Users in gloves open a stiff lever on a hose coupling by hooking a finger, up to 20 mm thick, through this part and pulling with up to 100 N. It hangs in a 5.2 mm hole through a web 4 mm thick, flared at both faces, and the lever's edge lies 6.7 mm from the hole's centre in the direction of the pull. It must go on after the lever is finished, without welding, and swing freely. It lives outdoors on a cheap product; make 100,000 a year.

A close coil of round wire, wound into the hole like a key ring, needs no joint. It has one and two-thirds turns, so the ends overlap by two-thirds of a turn and the ring can't slip off in use.

The coil is 31 mm across its wire centres and 29 mm inside. The lever's edge takes about 6 mm of that, which leaves 23 mm for the finger.

The wire is 2 mm. Each side of the ring carries half the pull, so the moment is 50 N x 15.5 mm = 775 N mm and the stress about 1,000 MPa. That calls for spring wire; mild wire would open out. Two wires side by side measure 4.05 mm and swing freely in the 5.2 mm hole.

Zinc plating with yellow passivation is the cheap protection outdoors. The rings are baked after plating, because hydrogen makes hard wire brittle.

CAD program (CadQuery, mm):

```python
"""Pull ring."""

import math
import cadquery as cq

WIRE_D, RING_R, RING_PITCH, RING_ARC = 2, 15.5, 2.05, 600

coil = cq.Wire.makeHelix(RING_PITCH, RING_PITCH * RING_ARC / 360, RING_R)

ring = (
    cq.Workplane(
        cq.Plane(
            origin=(RING_R, 0, 0),
            xDir=(1, 0, 0),
            normal=(0, 2 * math.pi * RING_R, RING_PITCH),
        )
    )
    .circle(WIRE_D / 2)
    .sweep(coil, isFrenet=True)
)

result = ring
```
